- The turning face of a geared robot joint; the moving link bolts to it with six M2.5 screws at radius 12.5 (30°, 90°…).
- Depths run rearward from the fixed mounting face. The link must clear that face, whose ring has a 34 mm bore.
- Front bearing: bore 30, depth 1.5 to 5.5, inner ring up to 32 mm. A planet cage centres on the same journal behind it, held by three M2.5 × 12 countersunk screws from the front at radius 12 (60°, 180°, 300°).
- Three pressed pins, 4.006 mm, radius 12 (0°, 120°, 240°); their collars stop at depth 6.6.
- Sun shaft bearing: 10 mm outside from 1.5, with an 11.2 × 0.6 flange at 3.9. A circlip turns ahead of it and sweeps 11.3 mm.
- A lozenge plate, 20.2 × 13 × 1.6, holds that bearing from 3.9 rearward, along -30°; two M1.6 × 4.5 screws at radius 8 enter from the front.
- Peak 8.01 N m, 222 N a pin; 300 N across. Dust must stay out. Mass counts.
- 1,500 a year.

Two bearings must run true to each other here, so both seats are turned in one chucking. In 7075-T6 the flange saves about 18 g over steel.

The face stands 0.3 mm proud of the mounting face, so a flat link touches only the flange. A 33 mm head narrows to 32 mm at the bearing, where it bears on the inner ring alone. The 30.006 mm journal runs on past the bearing to centre the cage.

The pin holes are 3.99 mm, 0.016 mm under the pins, and leave 1.0 mm of wall to the journal. The link threads are blind, 4.5 mm deep, so dust cannot pass through them. A 13 mm recess gives the circlip room to turn. The plate's pocket, open to the rear, follows its outline with 0.2 mm of play. Its screws sit in counterbores 1.3 mm deep, so their tips end flush with the plate's rear face.

The model, in OpenSCAD:

```openscad
// Output flange.

$fn = 96;
eps = 0.01;

// 6706-2RS, one on each side of the output planets
OUTPUT_BEARING_BORE = 30;
OUTPUT_BEARING_INNER_LAND = 32;
// MF106-2RS
CENTRE_BEARING_OUTSIDE = 10;
CENTRE_BEARING_WIDTH = 3;
CENTRE_BEARING_FLANGE_T = 0.6;
PITCH = 0.45;
// ISO 14581
FLANGE_SCREW_HEAD = 4.7;
FLANGE_SCREW_CLEAR = 2.7;
FLANGE_SCREW_CONE = 5.5;
// JCIS 10-70 wafer head
RETAINER_SCREW_CLEAR = 1.8;
HEAD_SUNK = 0.1;
SEAM = 0.15;
EDGE = 0.2;
LEAD = 0.3;
SEAT = 0.006;
GRIP = 0.01;
OUTPUT_JOURNAL = OUTPUT_BEARING_BORE + SEAT;
DRILL_POINT = 140;
PLANETS = 3;
MODULE2 = 0.4;
SUN2_TEETH = 30;
PLANET2_TEETH = 30;
ORBIT2 = MODULE2 * (SUN2_TEETH + PLANET2_TEETH) / 2;
HOLES = 6;  // threads for the link
FLANGE_FACE = -0.3;
FLANGE_D = 33;
FLANGE_EDGE = 0.4;
BEARING_AT = 1.5;  // both front bearings, and the floor of the recess
FLANGE_BACK = 6.6;  // the journal runs on behind the bearing, and centres the cage
FLANGE_H = FLANGE_BACK - FLANGE_FACE;
RECESS_D = 13;
LINK_R = 12.5;
LINK_ANGLE = 30;
LINK_THREAD = 2.5;
LINK_DEPTH = 4.5;
POST_ANGLE = 180 / PLANETS;
RETAINER_R = 8;
RETAINER_ANGLE = -30;
RETAINER_BORE_D = 3.5;
RETAINER_BORE_DEPTH = 1.3;
CENTRE_BACK = BEARING_AT + CENTRE_BEARING_WIDTH;
RETAINER_AT = CENTRE_BACK - CENTRE_BEARING_FLANGE_T;
RETAINER_HUB_R = 6.5;
RETAINER_END_R = 2.1;
RETAINER_PLAY = 0.2;
PIN2_HOLE = 3.99;

// Children at n places round a circle.
module polar(r, n, start = 0) {
    for (k = [0 : n - 1])
        rotate(start + k * 360 / n) translate([r, 0, 0]) children();
}

// How deep the full core diameter goes under a blind thread.
function drilled_depth(depth) = depth + 1.6 * PITCH;

function point_h(d) = d / 2 / tan(DRILL_POINT / 2);

// A hole of [diameter, depth] steps, from z = 0 upward; the last diameter is 0.
module stepped_hole(steps) {
    rotate_extrude()
        polygon([
            [0, -eps],
            [steps[0][0] / 2, -eps],
            for (s = steps) [s[0] / 2, s[1]]
        ]);
}

// A blind thread over its core hole and the drill's point.
module tapped(d, depth, edge) {
    core = d - PITCH;
    floor_at = drilled_depth(depth);
    stepped_hole([
        [d + 2 * edge, 0], [d, edge], [d, depth],
        [core, depth], [core, floor_at], [0, floor_at + point_h(core)]
    ]);
}

// A clearance hole whose countersink lies so deep that the largest head stays under the face.
module countersunk(head, clear, cone, depth) {
    bore = ceil(head);
    // How deep the plain bore round a sunk head goes, before its cone begins.
    rim = HEAD_SUNK + (cone - bore) / 2;
    stepped_hole([
        [bore, 0], [bore, rim], [clear, rim + (bore - clear) / 2],
        [clear, depth], [0, depth]
    ]);
}

// A through hole for a planet's pin, chamfered at both ends.
module pin_hole() {
    stepped_hole([
        [PIN2_HOLE + 2 * SEAM, 0], [PIN2_HOLE, SEAM],
        [PIN2_HOLE, FLANGE_H - LEAD], [PIN2_HOLE + 2 * LEAD, FLANGE_H],
        [PIN2_HOLE + 2 * LEAD, FLANGE_H + eps], [0, FLANGE_H + eps]
    ]);
}

// A through hole, counterbored for the head of a retainer screw.
module retainer_hole() {
    stepped_hole([
        [RETAINER_BORE_D, 0], [RETAINER_BORE_D, RETAINER_BORE_DEPTH],
        [RETAINER_SCREW_CLEAR, RETAINER_BORE_DEPTH],
        [RETAINER_SCREW_CLEAR, FLANGE_H + eps], [0, FLANGE_H + eps]
    ]);
}

// The outline of the bearing retainer's pocket.
module lozenge(grow) {
    rotate(RETAINER_ANGLE)
        hull() {
            circle(RETAINER_HUB_R + grow);
            for (side = [1, -1])
                translate([side * RETAINER_R, 0]) circle(RETAINER_END_R + grow);
        }
}

module body() {
    recess_r = RECESS_D / 2;
    flange_r = FLANGE_D / 2;
    journal_r = OUTPUT_JOURNAL / 2;
    seat_r = (CENTRE_BEARING_OUTSIDE + GRIP) / 2;
    rotate_extrude($fn = 192)
        polygon([
            [recess_r, FLANGE_FACE + EDGE],
            [recess_r + EDGE, FLANGE_FACE],
            [flange_r - FLANGE_EDGE, FLANGE_FACE],
            [flange_r, FLANGE_FACE + FLANGE_EDGE],
            [flange_r, BEARING_AT - LEAD],
            [OUTPUT_BEARING_INNER_LAND / 2, BEARING_AT],
            [journal_r, BEARING_AT],
            [journal_r, FLANGE_BACK - LEAD],
            [journal_r - LEAD, FLANGE_BACK],
            // the chamfer of the bearing's seat runs on into the retainer's pocket
            [seat_r + EDGE + eps, FLANGE_BACK],
            [seat_r + EDGE + eps, RETAINER_AT + eps],
            [seat_r, RETAINER_AT - EDGE],
            [seat_r, BEARING_AT],
            [recess_r, BEARING_AT]
        ]);
}

difference() {
    body();
    translate([0, 0, RETAINER_AT])
        linear_extrude(FLANGE_BACK - RETAINER_AT + eps) lozenge(RETAINER_PLAY);
    translate([0, 0, FLANGE_FACE]) {
        polar(ORBIT2, PLANETS) pin_hole();
        polar(ORBIT2, PLANETS, POST_ANGLE)
            countersunk(FLANGE_SCREW_HEAD, FLANGE_SCREW_CLEAR, FLANGE_SCREW_CONE, FLANGE_H + eps);
        polar(LINK_R, HOLES, LINK_ANGLE) tapped(LINK_THREAD, LINK_DEPTH, SEAM);
        polar(RETAINER_R, 2, RETAINER_ANGLE) retainer_hole();
    }
}
```
